This block joins a control valve to a hydraulic cylinder at 207 bar, 310 bar on test. The origin is on its underside, below the valve's centre; y points rearward. The valve on top has the ISO 4401-03 face: P and T at x −10.4 and 10.4, A and B at y 8.75 and −8.75. A feeds a 9 mm port in the steel cap below, at y 10, sealed by an O-ring in the cap. The cap reaches from y −9 to 29, and its tie-rod holes start 19.5 mm either side of centre. B feeds a tube ahead at z 33, whose nut rises 14 mm above its axis; one valve's drive overhangs it, 1 mm above the valve face. P and T hoses need 3/4-16 SAE ports at the sides. The valve face may be 90 mm up at most. Outdoors, 300 a year.

Every way is a straight drilling, so the block is milled from C45 bar and cross-drilled, with no casting to pay for. A drops directly into the cap. B drops to z 33 and leaves forwards. P and T enter from left and right at z 27.5, below the tube's level.

The block is 76.2 by 82 mm and 57.2 mm high. At that height the overhanging drive clears the tube's nut by about 11 mm.

Four M5 screws hold it to the cap, between the tie-rod holes. Their heads sink 5.5 mm, so the valve sits over them. On test, oil lifts the block with 31 × 181 mm² = 5.6 kN, and the screws hold about 8 kN each.

Two holes underneath go over 3 mm slotted spring pins in the cap, so that the block comes down without dragging the O-ring. They are drilled 3.8 mm: such a pin is 3.3 to 3.5 mm wide when free, and the half that stands out of the cap stays sprung open, so for a 3.3 mm hole it can be up to 0.2 mm too wide and jam. At 3.8 mm even the widest pin has 0.3 mm of play. Top and underside are ground, because the valve's seals need a flat face. Two plugged M8 ports give gauge readings of A and B.

The part in build123d (millimetres):

```python
"""Manifold."""

import math
from collections import namedtuple
from build123d import *

Thread = namedtuple("Thread", "d pitch drill")
M5 = Thread(5, 0.8, 4.2)
M8_FINE = Thread(8, 1, 7)
UNF_3_4 = Thread(19.05, 25.4 / 16, 17.5)  # 3/4-16 UNF
M5_CLEAR = 5.5
M5_SINK_D, M5_SINK = 9.5, 5.5  # counterbore for an ISO 4762 head
M5_TAPPED, M5_DRILLED = 11, 14
PLUG_TAPPED, PLUG_DRILLED = 10, 11.5  # all M8 x 1 holes in steel
LEAD_IN = 0.5
SQUARE, SQUARE_R = 76.2, 1
HALF = SQUARE / 2
PORT_SPOT_D, PORT_SPOT, PORT_SEAT_D, PORT_SEAT_ANGLE = 30, 0.5, 20.6, 15  # SAE J1926-1 port, size 8
PORT_SEAT = (PORT_SEAT_D - UNF_3_4.d) / 2 / math.tan(math.radians(PORT_SEAT_ANGLE))
PORT_TAPPED, PORT_DRILLED = 15, 18
OIL_WAY = 9
MANIFOLD_L, MANIFOLD_H = 82, 57.2
MANIFOLD_AHEAD = 10  # of the cap's port
TUBE_Z, SUPPLY_Z = 33, 27.5
LOCATING_PIN_AT = [(12, -2.5), (-12, -2.5)]  # two spring pins stand half in the cap and guide the manifold down
LOCATING_HOLE_D = 3.8  # clears a pin's standing half, which stays up to 3.5 wide
LOCATING_HOLE_DEPTH = 7
MANIFOLD_SCREW_AT = [(15.8, 11), (-15.8, 11), (6.5, 24.5), (-6.5, 24.5)]  # under the valve and between the tie rods
GAUGE_WAY, GAUGE_A_Z, GAUGE_B_Y = 4, 18, -19  # plugged gauge ports behind and on the left
VALVE_PORT_D, VALVE_PITCH, VALVE_PT_X = 7, 8.75, 10.4  # ISO 4401-03 face
VALVE_PORT_AT = {"P": (-VALVE_PT_X, 0), "T": (VALVE_PT_X, 0), "A": (0, VALVE_PITCH), "B": (0, -VALVE_PITCH)}
VALVE_SCREW_AT = [(15.5, 21.5), (-15.5, 21.5), (16.25, -19), (-16.25, -19)]
VALVE_PIN_AT, VALVE_PIN_D, VALVE_PIN_DEPTH = (-16.25, -11.5), 4, 5  # hole G, for a valve with a locating pin
HANGING = (Align.CENTER, Align.CENTER, Align.MAX)
UP, DOWN, REAR, FRONT, RIGHT, LEFT = Rot(0, 0, 0), Rot(180, 0, 0), Rot(-90, 0, 0), Rot(90, 0, 0), Rot(0, 90, 0), Rot(0, -90, 0)  # where a local z points


def facing(way, *points):
    return Locations(*[Pos(*point) * way for point in points])


def hole(d, depth):
    Cylinder(d / 2, depth, align=HANGING, mode=Mode.SUBTRACT)


def lead_in(d, size=LEAD_IN):
    Cone(d / 2, d / 2 + size, size, align=HANGING, mode=Mode.SUBTRACT)


def tapped(thread, depth, drilled):
    hole(thread.d, depth)
    hole(thread.drill, drilled)


def oil_port():
    """SAE J1926-1 size 8: spot face, O-ring seat and 3/4-16 UNF."""
    hole(PORT_SPOT_D, PORT_SPOT)
    with Locations((0, 0, -PORT_SPOT)):
        Cone(UNF_3_4.d / 2, PORT_SEAT_D / 2, PORT_SEAT, align=HANGING, mode=Mode.SUBTRACT)
    tapped(UNF_3_4, PORT_TAPPED, PORT_DRILLED)


(_, a_y), (_, b_y) = VALVE_PORT_AT["A"], VALVE_PORT_AT["B"]
with BuildPart() as manifold:
    with BuildSketch():
        RectangleRounded(SQUARE, MANIFOLD_L, SQUARE_R)
    extrude(amount=MANIFOLD_H)
    for port, way in (("P", LEFT), ("T", RIGHT)):  # pressure on the left, tank on the right
        x = VALVE_PORT_AT[port][0]
        with facing(way, (math.copysign(HALF, x), 0, SUPPLY_Z)):
            oil_port()
            hole(OIL_WAY, HALF - VALVE_PT_X + VALVE_PORT_D / 2)
        with facing(UP, (x, 0, MANIFOLD_H)):
            hole(VALVE_PORT_D, MANIFOLD_H - SUPPLY_Z)
    with facing(UP, (0, a_y, MANIFOLD_H)):  # A goes down into the cap
        hole(VALVE_PORT_D, MANIFOLD_H - GAUGE_A_Z)
    with facing(DOWN, (0, MANIFOLD_AHEAD, 0)):
        hole(OIL_WAY, GAUGE_A_Z + GAUGE_WAY)
    with facing(DOWN, *[(x, y, 0) for x, y in LOCATING_PIN_AT]):
        hole(LOCATING_HOLE_D, LOCATING_HOLE_DEPTH)
        lead_in(LOCATING_HOLE_D)
    with facing(UP, (0, b_y, MANIFOLD_H)):  # B goes forward into the transfer tube
        hole(VALVE_PORT_D, MANIFOLD_H - TUBE_Z)
    with facing(FRONT, (0, -MANIFOLD_L / 2, TUBE_Z)):
        oil_port()
        hole(OIL_WAY, MANIFOLD_L / 2 + b_y + 1)
    with facing(REAR, (0, MANIFOLD_L / 2, GAUGE_A_Z)):
        tapped(M8_FINE, PLUG_TAPPED, PLUG_DRILLED)
        hole(GAUGE_WAY, MANIFOLD_L / 2 - MANIFOLD_AHEAD)
    with facing(LEFT, (-HALF, GAUGE_B_Y, TUBE_Z)):
        tapped(M8_FINE, PLUG_TAPPED, PLUG_DRILLED)
        hole(GAUGE_WAY, HALF)
    with facing(UP, *[(x, y, MANIFOLD_H) for x, y in MANIFOLD_SCREW_AT]):
        hole(M5_SINK_D, M5_SINK)
        hole(M5_CLEAR, MANIFOLD_H)
    with facing(UP, *[(x, y, MANIFOLD_H) for x, y in VALVE_SCREW_AT]):
        tapped(M5, M5_TAPPED, M5_DRILLED)
    with facing(UP, (*VALVE_PIN_AT, MANIFOLD_H)):
        hole(VALVE_PIN_D, VALVE_PIN_DEPTH)

result = manifold.part
```
